Each feed screw of a slide needs a housing that holds its bearings in the slide's cast end wall and carries the fixed mark for a 29 mm dial. From the wall's outer face, the bore is 25 H7 and at least 20 mm deep; the screw's 19.5 mm shoulder stands 24 mm inside, a shim on the screw 7 mm outside, and the dial begins 7.3 mm outside. Two 12 x 21 x 5 mm thrust bearings must sit flush in the housing's ends, facing shoulder and shim, with a 12 x 15 x 20 mm bush between them. Thrust reaches 700 N both ways, and nothing but the bore may hold the housing; make 4,000 a year.

Inward thrust can rest on a flange, but outward thrust has only the press fit. So the shank is turned to 25 s7, 0.014 to 0.056 mm tight in its bore, over 19 mm with a 1 mm lead-in. I estimate at least 1.6 kN of grip, to be checked by a push test.

Free-cutting steel turns cleanly and is plated for the visible flange. The shank, the bore and the bearing seats must be masked: a layer of only 0.01 mm on the shank would make its fit 0.02 mm tighter. That flange is 29 mm across, to match the dial, and 7 mm long. Inside the wall the body goes on as a 24.5 mm nose, free of the bore, to reach the screw's shoulder.

Each end has a 21 mm seat, 5 mm deep, that brings its bearing flush. The 15 mm bore between them is 21 mm long and takes the 20 mm bush. One engraved line along the flange is the index.

The model, in FreeCAD:

```python
"""Collar. Pressed into the boss. It houses the bush and a thrust bearing at each end, and bears the index line."""

import FreeCAD as App
import Part
from FreeCAD import Vector

BREAK = 0.3
BUSH_D = 15
THRUST_D = 21
THRUST_T = 5
COLLAR_L = 7
DIAL_D = 29
COLLAR_SEAT = 25
COLLAR_SHANK = 19
COLLAR_PRESS = 0.045
NOSE_D = 24.5
LEAD_IN = 1
TICK_DEPTH = 0.2
NOSE_Z = -COLLAR_SHANK - THRUST_T


def tick(length):
    """An engraved line on the dial's diameter, on the +y side, from z = 0."""
    y = DIAL_D / 2
    outline = Part.makePolygon([
        Vector(TICK_DEPTH, y, 0),
        Vector(0, y + TICK_DEPTH, 0),
        Vector(-TICK_DEPTH, y, 0),
        Vector(0, y - TICK_DEPTH, 0),
        Vector(TICK_DEPTH, y, 0),
    ])
    return Part.Face(outline).extrude(Vector(0, 0, length))


shank = (COLLAR_SEAT + COLLAR_PRESS) / 2
profile = [
    (THRUST_D / 2, NOSE_Z),
    (NOSE_D / 2, NOSE_Z),
    (NOSE_D / 2, -COLLAR_SHANK),
    (shank, -COLLAR_SHANK + LEAD_IN),
    (shank, 0),
    (DIAL_D / 2, 0),
    (DIAL_D / 2, COLLAR_L),
    (THRUST_D / 2, COLLAR_L),
    (THRUST_D / 2, COLLAR_L - THRUST_T),
    (BUSH_D / 2, COLLAR_L - THRUST_T),
    (BUSH_D / 2, NOSE_Z + THRUST_T),
    (THRUST_D / 2, NOSE_Z + THRUST_T),
]
points = [Vector(r, 0, z) for r, z in profile]
section = Part.Face(Part.makePolygon(points + points[:1]))
collar = section.revolve(Vector(0, 0, 0), Vector(0, 0, 1), 360)

# the rims of both end faces and of the bush's bore
rims = []
for edge in collar.Edges:
    if not isinstance(edge.Curve, Part.Circle):
        continue
    z = edge.Curve.Center.z
    at_end = abs(z - NOSE_Z) < 1e-6 or abs(z - COLLAR_L) < 1e-6
    if at_end or abs(edge.Curve.Radius - BUSH_D / 2) < 1e-6:
        rims.append(edge)
collar = collar.makeChamfer(BREAK, rims)

collar = collar.cut(tick(COLLAR_L))

result = collar
Part.show(result)
```
